Each drive wheel of a robot cleaner needs a shaft that ties the wheel to its output gear through a ball bearing. Measured from the floor of a recess in the wheel's hub, 8.6 mm across and 1.2 mm deep, the ABS hub's 4.96 mm bore runs from 0 to 7.8 mm, the bearing of 5 mm bore from 7.8 to 12.8, and the acetal gear's 4.56 mm bore from 30.2 to 40.6; the shaft enters from the recess, and the gear goes on last from the far end. It passes 0.54 N m at peak, while the tyre's middle, at 6.8 mm, carries up to 68 N when someone leans on the robot. Floors may be wet. Two per robot make 100,000 a year.

Torque must pass from a plastic gear to a plastic wheel without keys or screws, and a rolled knurl at each end does that.

Smooth ends would have only 0.04 mm of squeeze in hub and gear, which the plastic loses as it creeps, so they could slip under 0.54 N m. So each end has a straight knurl of 30 teeth: 5.2 mm over the crests from 1 to 7 mm, and 4.85 mm over the crests from 31 to 37 mm. In the hub the teeth bite 0.12 mm deep, and at peak their flanks press on 30 × 6 × 0.12 = 21.6 mm² of ABS with 540 / 2.54 = 213 N. That is 10 MPa, about a quarter of what ABS bears. In the gear they bite deeper, 0.145 mm.

The gear's knurl has to travel through the bearing first. So the shaft is 5 mm thick up to 30 mm, then steps down to 4.6 mm until its end at 40.6. A straight 5 mm shaft with a raised knurl would not pass the 5 mm bore.

- Twist in the 4.6 mm end, where rolling sinks the knurl's roots to 4.35 mm: 540 / 16.2 mm³ = 33 MPa.
- Bending at the bearing: the load sits 3.5 mm from the bearing's middle, so 68 × 3.5 / 12.3 mm³ = 19 MPa.

Both are small for drawn C10C, a cold-heading steel that yields at about 300 MPa. The bearing's bore sets the diameter, not strength.

A head of 8 × 1.2 mm fills the hub's recess flush and stops the wheel from sliding off. Heading forms head and step from wire, and zinc plating keeps rust away.

The part in CadQuery (millimetres):

```python
"""Axle."""

import math

import cadquery as cq

WALL = 2
LEVEL = 4
WHEEL_X = 107
AXLE_D = 5
AXLE_END_D = 4.6
AXLE_L = 40.6
AXLE_HEAD = (8, 1.2)
ARM_X = 124
ARM_GEAR_X = ARM_X + WALL + 0.4
AXLE_SHOULDER = ARM_GEAR_X + 3 * LEVEL - WHEEL_X - AXLE_HEAD[1]
KNURL_TEETH = 30
KNURLS = ((5.2, 4.8, 1, 7), (4.85, 4.35, 31, 37))  # in the hub and in the gear: diameter over the crests and over the roots, from, to


def axle_profile():
    """The end is stepped down, so that its knurl passes through the bearing."""
    head, height = AXLE_HEAD
    return [
        (0, -height),
        (head / 2, -height),
        (head / 2, 0),
        (AXLE_D / 2, 0),
        (AXLE_D / 2, AXLE_SHOULDER - 0.2),
        (AXLE_END_D / 2, AXLE_SHOULDER),
        (AXLE_END_D / 2, AXLE_L - 0.4),
        (AXLE_END_D / 2 - 0.4, AXLE_L),
        (0, AXLE_L),
    ]


def knurl(crests, roots, z0, z1):
    """A length of shaft with straight teeth."""
    points = []
    for k in range(2 * KNURL_TEETH):
        r = (roots if k % 2 else crests) / 2
        a = math.pi / KNURL_TEETH * k
        points.append((r * math.cos(a), r * math.sin(a)))
    return cq.Workplane("XY", origin=(0, 0, z0)).polyline(points).close().extrude(z1 - z0)


axle = cq.Workplane("XZ").polyline(axle_profile()).close().revolve(360, (0, 0), (0, 1))
for crests, roots, z0, z1 in KNURLS:
    ring = cq.Workplane("XY", origin=(0, 0, z0)).circle(AXLE_D).circle(1.5).extrude(z1 - z0)
    axle = axle.cut(ring)  # the knurl takes the place of the smooth shaft
    axle = axle.union(knurl(crests, roots, z0, z1))

result = axle
```
